Inside a belt axis this piece joins four guide blocks, the belt and the table, which carries 45 kg and is driven with up to 540 N. From the carriage's middle and the block tops: blocks 42 wide at ±62 along and ±52 across (M5 threads on a 32 square), the near pair squaring the carriage, with grease ports at ±32, ±52, 0.2 below the block tops; at height 14 two table legs, 27 to 43.5 from the middle line (M5 at ±18 and ±62, 5 mm dowels at 0, all at ±37.5), each bringing grease at 0, ±31 for both blocks of its side, and two belt clamps at ±22.5 (M4, 25 x 41). A sensor flag hangs below (M3 at ±6, 11 to the far side), buffers at ±41 across, height 8, meet the ends at ±105, and at -105 a 56 mm wide pulley unit reaches in 25 mm before they squeeze; walls stand 151 apart; 400 a year.

Squareness comes from a keel 3 mm deep under a 14 mm plate. Its near side, 31 mm from the middle, lies against the inner sides of the near blocks. Keel and block seats are milled last, in one holding, so that they agree.

The plate is 6061-T6, 210 x 146 mm. Both ends have bays 58 mm wide and 39 mm deep. The one at -105 takes in the pulley unit's 25 mm and leaves 14 mm for the buffers to squeeze; the other has nothing to clear and only saves weight. The sixteen block screws sit 7 mm deep; the outer ones stand on open ledges.

Grease runs in a groove under each table leg, 2.5 mm wide and 1.5 mm deep. It is fed at its middle, so both blocks get it by equal ways. The ports lie outside the legs, so holes at 45 degrees lead from under the leg down to them, each ending in a 1 mm deep seat for a 3 x 1.5 O-ring. With the port 0.2 mm lower, the ring has 1.2 mm and is squeezed by 20 %.

The model, in build123d:

```python
"""Saddle. x runs along the axis from the carriage's middle, y to the far side; the block tops lie at z = 44."""

import math
from build123d import *

UP = (0, 0, 1)
DOWN = (0, 0, -1)
BELOW = (Align.CENTER, Align.CENTER, Align.MAX)
SIDES = (-1, 1)
CLEARANCE = {3: 3.4, 4: 4.5, 5: 5.5}
COUNTERBORE = {3: 6, 4: 8, 5: 10}
SEAT = {3: 3.3, 4: 4.4, 5: 5.4}  # depth of a counterbore
LEAD_IN = 0.5
DOWEL_D = 5
DOWEL_DEPTH = 7
DOWEL_TIGHT = DOWEL_D - 0.02


def grid(xs, ys, zs):
    return [(x, y, z) for x in xs for y in ys for z in zs]


def both(size, middle=0):
    return middle - size, middle + size


def moved(points, x=0, y=0, z=0):
    return [(a + x, b + y, c + z) for a, b, c in points]


STROKE, OVERRUN = 600, 5
BASE_L = STROKE + 320
MID_X = BASE_L / 2
RAIL_Y = 52
RAIL_Z = 16
BLOCK_W = 42
GUIDE_H = 28
BLOCK_HOLES = 32
BLOCK_X = 62
CLAMP_W = 20
BOSS_L = CLAMP_W
BUFFER_L = 30
SADDLE_Z, SADDLE_TOP = RAIL_Z + GUIDE_H, 58
SADDLE_X = MID_X - STROKE / 2 - OVERRUN - BOSS_L - BUFFER_L
SADDLE_Y, SADDLE_BAY_X, SADDLE_BAY_Y, SADDLE_R = 73, 66, 29, 7
KEEL_Y, KEEL_Z, KEEL_EDGE = (BLOCK_W / 2 - RAIL_Y, 25), SADDLE_Z - 3, 0.4  # its near side is the shoulder for the reference rail's blocks
SADDLE_SCREWS = [(x + i, y + j, SADDLE_TOP) for x in both(BLOCK_X) for y in both(RAIL_Y) for i in both(BLOCK_HOLES / 2) for j in both(BLOCK_HOLES / 2)]
SADDLE_SEAT, SADDLE_STEP_Y = 7, 62.5
GREASE_X = 32
GREASE_Y = 31
GREASE_D = 2.5
GREASE_DEPTH = 1.5
GREASE_PORTS = grid(both(GREASE_X), both(RAIL_Y), [SADDLE_Z])
O_RING_SEAT_D = 5.8
O_RING_SEAT = 1
SLANT_Y, SLANT_L = RAIL_Y - (SADDLE_TOP - SADDLE_Z - O_RING_SEAT), 22  # holes at 45 degrees lead from the grooves to the ports
BELT_CLAMP_X = 22.5
BELT_CLAMP_SCREWS = grid(both(12.5), both(20.5), [0])
FLAG_Y = 23
FLAG_SCREWS = grid(both(6), [FLAG_Y - 12], [KEEL_Z])
DECK_Z = (79.5, 88.5)
TABLE_SCREW_Y = 37.5
TABLE_SCREWS = grid((-62, -18, 18, 62), both(TABLE_SCREW_Y), [DECK_Z[1]])
TABLE_DOWELS = grid([0], both(TABLE_SCREW_Y), [SADDLE_TOP])


def on(points, normal):
    """A place at each point of a face, with z out of the face."""
    return [Plane(origin=p, z_dir=normal).location for p in points]


def holes(points, normal, d, depth):
    with Locations(*on(points, normal)):
        Cylinder(d / 2, depth, align=BELOW, mode=Mode.SUBTRACT)


def countersinks(points, normal, d, down_to):
    with Locations(*on(points, normal)):
        Cone(down_to / 2, d / 2, (d - down_to) / 2, align=BELOW, mode=Mode.SUBTRACT)


def pin_holes(points, normal, d, depth):
    holes(points, normal, d, depth)
    countersinks(points, normal, d + 2 * LEAD_IN, d)


def reamed(points, normal, d, depth):
    """Blind pin holes, with the drill running on below the reamer."""
    holes(points, normal, round(d - 0.2, 1), depth + 1)
    pin_holes(points, normal, d, depth)


def counterbored(points, normal, size, through, seat=None):
    holes(points, normal, CLEARANCE[size], through)
    holes(points, normal, COUNTERBORE[size], seat or SEAT[size])


SADDLE_CLAMP_SCREWS = [p for x in both(BELT_CLAMP_X) for p in moved(BELT_CLAMP_SCREWS, x, z=SADDLE_TOP)]


def slanted_holes(side):
    """Where the drill starts, just over the saddle, and the way that it comes from."""
    lift = 1.4
    return grid(both(GREASE_X), [side * (SLANT_Y - lift)], [SADDLE_TOP + lift]), (0, -side * math.sqrt(0.5), math.sqrt(0.5))


def saddle_outline():
    with BuildSketch() as outline:
        Rectangle(2 * SADDLE_X, 2 * SADDLE_Y)
        chamfer(outline.vertices(), 3)
        with Locations((-SADDLE_X, 0), (SADDLE_X, 0)):  # bays; the one at -x clears the pulley unit, with the buffers pressed in
            RectangleRounded(2 * (SADDLE_X - SADDLE_BAY_X), 2 * SADDLE_BAY_Y, SADDLE_R, mode=Mode.SUBTRACT)
    return outline


thick = SADDLE_TOP - SADDLE_Z
with BuildPart() as saddle:
    extrude(Pos(0, 0, SADDLE_Z) * saddle_outline().sketch, thick)
    with BuildSketch(Plane.XY.offset(KEEL_Z)):
        add(saddle_outline().sketch)
        with Locations((0, sum(KEEL_Y) / 2)):
            Rectangle(2 * SADDLE_X, KEEL_Y[1] - KEEL_Y[0], mode=Mode.INTERSECT)
    extrude(amount=SADDLE_Z - KEEL_Z)
    chamfer(saddle.edges().group_by(Axis.Z)[0], KEEL_EDGE)
    with Locations(*grid([0], both(SADDLE_Y), [SADDLE_TOP])):  # ledges for the outer screws
        Box(2 * SADDLE_X, 2 * (SADDLE_Y - SADDLE_STEP_Y), SADDLE_SEAT, align=BELOW, mode=Mode.SUBTRACT)
    counterbored(SADDLE_SCREWS, UP, 5, thick, SADDLE_SEAT)
    holes(moved(TABLE_SCREWS, z=SADDLE_TOP - DECK_Z[1]), UP, 5, thick)
    holes(SADDLE_CLAMP_SCREWS, UP, 4, SADDLE_TOP - KEEL_Z)
    holes(FLAG_SCREWS, DOWN, 3, SADDLE_TOP - KEEL_Z)
    reamed(TABLE_DOWELS, UP, DOWEL_TIGHT, DOWEL_DEPTH)
    holes(GREASE_PORTS, DOWN, O_RING_SEAT_D, O_RING_SEAT)
    for side in SIDES:  # under each leg of the table, a groove that is fed at its middle shares the grease between two blocks
        with BuildSketch(Plane.XY.offset(SADDLE_TOP)):
            with Locations((0, side * GREASE_Y)):
                SlotCenterToCenter(2 * GREASE_X, GREASE_D)
            with Locations(*grid(both(GREASE_X), [side * (GREASE_Y + SLANT_Y) / 2], [0])):
                SlotCenterToCenter(SLANT_Y - GREASE_Y, GREASE_D, rotation=90)
        extrude(amount=-GREASE_DEPTH, mode=Mode.SUBTRACT)
        holes(*slanted_holes(side), GREASE_D, SLANT_L)

result = saddle.part
```
